- Cross member in a 400 V panel. It holds the load bars' insulators, a signal tray and clear guards.
- Datum: middle of its front face, seen from the front.
- Side rails: M5 threads at x ±321, y 0, in seats 1.5 behind the datum. The seats reach in to x ±310.8. The rails are welded, so their position varies.
- Insulators, M6 from behind: x -292.5, -247.5, -202.5, -157.5.
- Guard pillars, M5 from behind: x -270, -180, 138, 242.
- M5 threads for screws from the front: tray at x ±70, screen at x -225 and -131. All at y 0.
- The nearest live bar passes behind, its top at y -30.5. Earthed metal keeps 8 mm away.
- Short circuit, 17 kA peak: a load bar pushes its insulator sideways with up to 213 N, 27.5 in front.
- It enters a 660 mm opening. 600 a year.

Everything on this member sits in one row, so a narrow channel is enough: 36 high, 14 deep and 656 long. It is laser-cut from 1.5 mm galvanised sheet and folded twice. The zinc needs no paint, so the screws earth the channel and the tray.

The height is limited from below. The lower edge stands 30.5 - 18 = 12.5 mm above the live bar, against the 8 mm required.

In a short circuit one insulator bends the channel with 213 x 27.5 = 5,860 N mm. At a 6.6 mm insulator hole the section modulus is about 148 mm³, which gives 40 MPa. Without its flanges the flat strip would be far weaker. They turn back, which keeps the front flat for the tray and screen.

The flanges stop 3 mm short of the rails' seats, so the ends lie flat on them. The rail holes are 6.6 mm for M5 screws, and take up 0.8 mm of error either way. Four 6.4 mm holes take clinch nuts for the screws driven from the front.

The model, in build123d:

```python
"""Upper carrier."""

import math
from build123d import *

WIDTH = 700
SHEET = 1.2  # shell, end frames and door stiffeners; each fold's inner radius is one thickness
INSIDE_X = WIDTH / 2 - SHEET
FRAME_CORNER = 6
UNIT_PITCH, MAIN_PITCH = 35, 45
FOOT_SCREW_AT = 64
FOOT_SCREWS = (-FOOT_SCREW_AT, FOOT_SCREW_AT)
CARRIER_SHEET = 1.5
CARRIER_LENGTH = 656
CARRIER_SCREW_U = 321
CARRIER_HEIGHT, CARRIER_FLANGE, COMB_FLANGE, TOP_CARRIER_HEIGHT = 146, 14, 32, 36
CARRIER_SCREW_PITCH, CARRIER_WINDOW = 110, 84
UNIT_ROW, MAIN_ROW, TOP_ROW = 330, 610, 815
RAIL_REACH = 38
RAIL_NUTS = [row + side * CARRIER_SCREW_PITCH / 2 for row in (UNIT_ROW, MAIN_ROW) for side in (-1, 1)] + [TOP_ROW]
ISOLATOR_U, OUTPUT_2_U, BYPASS_U, MAINS_U = -225, -80, 62, 242  # middles of four columns each
PHASES = ("N", "L1", "L2", "L3")
SWITCHES = {  # u, row, poles, pitch, auxiliary contacts
    "input 1": (BYPASS_U + UNIT_PITCH / 2, UNIT_ROW, 3, UNIT_PITCH, 1),
    "input 2": (MAINS_U + UNIT_PITCH / 2, UNIT_ROW, 3, UNIT_PITCH, 1),
    "output 1": (ISOLATOR_U, UNIT_ROW, 4, UNIT_PITCH, 1),
    "output 2": (OUTPUT_2_U, UNIT_ROW, 4, UNIT_PITCH, 1),
    "isolator": (ISOLATOR_U, MAIN_ROW, 4, MAIN_PITCH, 2),
    "bypass": (BYPASS_U, MAIN_ROW, 4, MAIN_PITCH, 2),
}
CLEAT_ROW = 232
CLEAT_WIDTH = 20
CLEAT_SCREWS = (-260, -152.5, -45, 62, 132, 207, 277)  # from behind, each between two bars
INSULATOR_PITCH = 60
COMB_SCREWS = (11, 24)
COMBS = {UNIT_ROW: (-152, 152), MAIN_ROW: (-125, -38)}
GUARD_CORNER = 3
LOAD_SCREEN_SCREWS = [(ISOLATOR_U, TOP_ROW), (-131, TOP_ROW)]
TERMINAL_SCREEN_SCREWS = [(-319, 208), (319, 208)]
SCREEN_EAR = 18
LOAD_PILLARS = [(u, TOP_ROW) for u in (ISOLATOR_U - MAIN_PITCH, ISOLATOR_U + MAIN_PITCH, 138)]
MAINS_PILLARS = [(8, 385), (144, 385), (-100, MAIN_ROW), (MAINS_U + MAIN_PITCH, MAIN_ROW), (MAINS_U, TOP_ROW)]
TRAY_SCREW_PITCH = 140
SITE_ENTRY_ROW = 933
CLEARANCE = {3.5: 4, 4: 4.5, 4.2: 4.8, 5: 5.5, 6: 6.6, 8: 9, 10: 11}
CLINCH = {4: (5.4, 7.9, 2), 5: (6.4, 8.7, 2), 6: (8.7, 11, 4), 8: (10.5, 12.7, 5.5)}  # hole, body, height
HIGH = (Align.CENTER, Align.CENTER, Align.MAX)


def turned(point, angle, about=(0, 0)):
    """A point turned about the origin, then carried to another."""
    c, s = math.cos(math.radians(angle)), math.sin(math.radians(angle))
    return (about[0] + point[0] * c - point[1] * s, about[1] + point[0] * s + point[1] * c)


def bearing(start, end):
    return math.degrees(math.atan2(end[1] - start[1], end[0] - start[0]))


def spaced(count, pitch, middle=0):
    return [middle + (k - (count - 1) / 2) * pitch for k in range(count)]


def column(phase, pitch, middle=0):
    return spaced(len(PHASES), pitch, middle)[PHASES.index(phase)]


def case_screws(poles, pitch, heights):
    """Screws in the outer partitions."""
    return [(x, y) for x in spaced(2, (poles - 2) * pitch) for y in heights]


INSULATORS = {
    UNIT_ROW: [(column("N", UNIT_PITCH, MAINS_U), h) for h in spaced(2, INSULATOR_PITCH, UNIT_ROW)],
    MAIN_ROW: [(u, h) for u in spaced(4, MAIN_PITCH, MAINS_U) for h in spaced(2, INSULATOR_PITCH, MAIN_ROW)],
    TOP_ROW: [(u, TOP_ROW) for u in spaced(4, MAIN_PITCH, ISOLATOR_U)],
}
PILLARS = {row: [(u, h) for u, h in LOAD_PILLARS + MAINS_PILLARS if abs(h - row) < CARRIER_HEIGHT / 2] for row in INSULATORS}
TRAY_SCREWS = [(u, TOP_ROW) for u in spaced(2, TRAY_SCREW_PITCH)] + [(0, SITE_ENTRY_ROW)]
CARRIER_NUTS = {UNIT_ROW: TERMINAL_SCREEN_SCREWS, MAIN_ROW: [], TOP_ROW: TRAY_SCREWS[:2] + LOAD_SCREEN_SCREWS}


def outline(points, radius=0):
    """A polygon whose corners are rounded: all by one radius, or each by its own."""
    radii = radius if isinstance(radius, list) else [radius] * len(points)
    leftward = sum(a[0] * b[1] - a[1] * b[0] for a, b in zip(points, points[1:] + points[:1])) > 0
    with BuildSketch(mode=Mode.PRIVATE) as shape:
        Polygon(*(points if leftward else points[::-1]), align=None)
        for r in sorted(set(radii) - {0}):
            corners = [p for p, own in zip(points, radii) if own == r]
            fillet([v for v in shape.vertices() if any(math.dist((v.X, v.Y), p) < 1e-6 for p in corners)], r)
    return shape.sketch


def oblong(x0, x1, y0, y1, radius=0):
    return outline([(x0, y0), (x1, y0), (x1, y1), (x0, y1)], radius)


def folded(points, thick, bend):
    """The section of a bent strip that lies to the left of a line through the points; bend is the inner radius."""
    ways = [bearing(a, b) for a, b in zip(points, points[1:])]
    turns = [0] + [(b - a + 180) % 360 - 180 for a, b in zip(ways, ways[1:])] + [0]
    left = [turned((0, thick / math.cos(math.radians(t / 2))), w + t / 2, p) for p, w, t in zip(points, ways[:1] + ways, turns)]
    right_radii = [bend + thick * (t > 0) if t else 0 for t in turns]
    left_radii = [bend + thick * (t < 0) if t else 0 for t in turns]
    return outline(points + left[::-1], right_radii + left_radii[::-1])


row = TOP_ROW

half = (TOP_CARRIER_HEIGHT if row == TOP_ROW else CARRIER_HEIGHT) / 2
upper = COMB_FLANGE if row in COMBS else CARRIER_FLANGE
holes = [(side * CARRIER_SCREW_U, h, CLEARANCE[6]) for side in (-1, 1) for h in RAIL_NUTS if abs(h - row) < half]
holes += [(u, h, CLEARANCE[6]) for u, h in INSULATORS[row]] + [(u, h, CLEARANCE[5]) for u, h in PILLARS[row]]
holes += [(u, h, CLINCH[5][0]) for u, h in CARRIER_NUTS[row]]
low = -half
if row == UNIT_ROW:
    low = CLEAT_ROW - CLEAT_WIDTH / 2 - 2 * CARRIER_SHEET - row
    holes += [(u, CLEAT_ROW, CLEARANCE[6]) for u in CLEAT_SCREWS]
with BuildPart() as channel:
    section = folded([(half, -upper), (half, 0), (low, 0), (low, -CARRIER_FLANGE)], CARRIER_SHEET, CARRIER_SHEET)
    extrude(Plane.YZ * section, amount=CARRIER_LENGTH / 2, both=True)
    with Locations((0, low), (0, half)), GridLocations(CARRIER_LENGTH, 0, 2, 1):  # the flanges stop short of the rails
        Box(CARRIER_LENGTH - 2 * (INSIDE_X - RAIL_REACH - 3), 5 * CARRIER_SHEET, upper, align=HIGH, mode=Mode.SUBTRACT)
    for u, h in TERMINAL_SCREEN_SCREWS if row == UNIT_ROW else ():
        extrude(oblong(*spaced(2, SCREEN_EAR, u), h - SCREEN_EAR / 2 - row, CLEAT_ROW - row, GUARD_CORNER), amount=-CARRIER_SHEET)
    with BuildSketch():
        for u, h, d in holes:
            with Locations((u, h - row)):
                Circle(d / 2)
        for u, own_row, poles, pitch, _ in SWITCHES.values():
            if own_row == row:
                with Locations((u, 0)):
                    RectangleRounded((poles - 1) * pitch, CARRIER_WINDOW, FRAME_CORNER)  # air reaches the switch's back
                    with Locations(*case_screws(poles, pitch, FOOT_SCREWS)):
                        Circle(CLINCH[4][0] / 2)
    extrude(amount=-CARRIER_SHEET, mode=Mode.SUBTRACT)
    for u in COMBS.get(row, ()):
        with Locations(*[(u, half, -back) for back in COMB_SCREWS]):
            Cylinder(CLEARANCE[4.2] / 2, 2 * CARRIER_SHEET, rotation=(90, 0, 0), mode=Mode.SUBTRACT)

result = channel.part
```
